- Second post of a wafer robot's frame. It ties base to top plate and carries the connector box's parts.
- Datum: body axis; heights over the base's underside; mm.
- Base floor at 22, top plate's underside at 592; both take M6 screws at x/y 108/−14 and 108/16.
- Room: the carriage sweeps out to radius 85; the shell's inside radius is 120.5.
- Shell halves meet at y 0 above height 353. M3 screws at 10° and −3°, heights 446 and 576.
- Below 353, on the plane x 117: box (M4 at y −8, heights 70, 195, 320), valve manifold (M4 at y 17, heights 149, 211), battery (M2.5 at y 18, heights 71, 99), an earth screw (M4 at y 16, height 290) and two cable ties (M2.5 at y 10, height 128, and y 12, height 250).
- Three more cable ties, M2.5: two on the side y 28 at x 108.5, heights 70 and 190; one on the inner face x 100 at y 16, height 118.
- A lift overrun pushes the top plate up with an estimated 5.6 kN; this post's share is 2.3 kN.
- 300 a year.

Between the carriage's sweep and the shell there are 35.5 mm. The post takes the outer 20.5 mm of that and leaves 15 mm for moving parts and cables. I mill it from 6061-T6 bar, 570 mm long and 54 mm wide.

- **Outer face, upper part:** rounded to the shell's 120.5 mm radius. Both halves meet on it, so each edge is backed and screwed.
- **Outer face, lower part:** milled flat at x 117 up to height 353, where the shell is cut away. Box, manifold and battery all seat on this one plane.
- **Thickness:** 17 mm behind the flat. The M4 threads are 10 mm deep and stay blind, so no chips or screw ends reach the carriage's side.
- **Ends:** two M6 threads each, 14 mm deep, with at least 5 mm of metal between them and the faces. 2.3 kN on the roughly 860 mm² left there is 2.7 MPa. The room for threads sets the section, not the load. At the top, the shell's M3 hole at 10° and height 576 ends 0.85 mm from the drill hole of the M6 at y 16. Drilled 1.1 mm too deep it breaks through, so hold its depth of 8.5 mm.

The part in CadQuery (millimetres):

```python
"""Helper upright. Its foot lies on z = 0, which is height 22 over the base's underside."""

import math
import cadquery as cq

FLOOR_Z = 22
CEILING_Z = 592
SHELL_R, SHELL_T = 121.5, 1
LAND_R = SHELL_R - SHELL_T
CUT_OUT_Z = 353
HELPER_X, HELPER_FLAT_X, HELPER_Y = 100, 117, (-26, 28)
HELPER_SCREWS = [(108, -14), (108, 16)]
REAR_SHELL_SCREWS = {"helper": [(10, 446), (10, 576)]}  # degrees, height
FRONT_SHELL_SCREWS = {"helper": [(-3, 446), (-3, 576)]}
CHASSIS_SCREWS = [(-8, z) for z in (70, 195, 320)]  # y, height
MANIFOLD_Y = 8
MANIFOLD_Z = 180
MANIFOLD_SCREWS = [(9, -31), (9, 31)]
BATTERY_Y, BATTERY_Z, BATTERY_SCREWS = 18, 85, [(0, -14), (0, 14)]
METRIC = {2: (2.4, 0.4, 3.8, 1.5), 2.5: (2.9, 0.45, 4.5, 2), 3: (3.4, 0.5, 5.5, 2.5), 4: (4.5, 0.7, 7, 3), 5: (5.5, 0.8, 8.5, 4), 6: (6.6, 1, 10, 5), 8: (9, 1.25, 13, 6)}
THREAD_L = {2: 5, 2.5: 5.5, 3: 7, 4: 10, 5: 11, 6: 14}  # of a blind thread, where there is room
ABOVE, BELOW, RIGHT, LEFT, BEHIND = (0, 0, 1), (0, 0, -1), (1, 0, 0), (-1, 0, 0), (0, 1, 0)

TIE_MOUNTS = {
    "riser": ((108.5, HELPER_Y[1], 190), BEHIND),
    "fan riser": ((108.5, HELPER_Y[1], 70), BEHIND),
    "lift power": ((HELPER_X, 16, 118), LEFT),
    "socket": ((HELPER_FLAT_X, 10, 128), RIGHT),
    "earth": ((HELPER_FLAT_X, 12, 250), RIGHT),
}
EARTH_POINTS = {"frame": (16, 290)}  # on bare metal


def polar(r, angle):
    return r * math.cos(math.radians(angle)), r * math.sin(math.radians(angle))


def tap(body, points, out, m, depth=None):
    """Blind threads, drilled three pitches deeper."""
    depth = depth or THREAD_L[m]
    pitch = METRIC[m][1]
    for point in points:
        plane = cq.Plane(origin=point, normal=out)
        core = cq.Workplane(plane).circle((m - pitch) / 2).extrude(-(depth + 3 * pitch))
        thread = cq.Workplane(plane).workplane(offset=0.2).circle(m / 2).extrude(-(depth + 0.2))
        body = body.cut(core).cut(thread)
    return body


def on_flat(places):
    """Points on the seat of the box, from (y, height)."""
    return [(HELPER_FLAT_X, y, z - FLOOR_Z) for y, z in places]


height = CEILING_Z - FLOOR_Z
y0, y1 = HELPER_Y
upright = (
    cq.Workplane("XY")
    .moveTo(HELPER_X, y0)
    .lineTo(math.sqrt(LAND_R**2 - y0**2), y0)
    .threePointArc((LAND_R, 0), (math.sqrt(LAND_R**2 - y1**2), y1))
    .lineTo(HELPER_X, y1)
    .close()
    .extrude(height)
)
upright = upright.edges("|Z and (not <X)").fillet(0.5)
upright = upright.edges("|Z and <X").fillet(1.5)

# seat of the box
upright = upright.cut(
    cq.Workplane("XY", origin=(HELPER_FLAT_X, 0, 0))
    .box(10, 80, CUT_OUT_Z - FLOOR_Z, centered=(False, True, False))
)

upright = tap(upright, [(x, y, 0) for x, y in HELPER_SCREWS], BELOW, 6)
upright = tap(upright, [(x, y, height) for x, y in HELPER_SCREWS], ABOVE, 6)
upright = tap(upright, on_flat(CHASSIS_SCREWS), RIGHT, 4)
upright = tap(upright, on_flat([(MANIFOLD_Y + y, MANIFOLD_Z + z) for y, z in MANIFOLD_SCREWS]), RIGHT, 4)
upright = tap(upright, on_flat([(BATTERY_Y + y, BATTERY_Z + z) for y, z in BATTERY_SCREWS]), RIGHT, 2.5, 7)
for angle, z in REAR_SHELL_SCREWS["helper"] + FRONT_SHELL_SCREWS["helper"]:
    upright = tap(upright, [(*polar(LAND_R, angle), z - FLOOR_Z)], (*polar(1, angle), 0), 3)
upright = tap(upright, on_flat([EARTH_POINTS["frame"]]), RIGHT, 4)
for (x, y, z), out in TIE_MOUNTS.values():
    upright = tap(upright, [(x, y, z - FLOOR_Z)], out, 2.5, 5)

result = upright
```
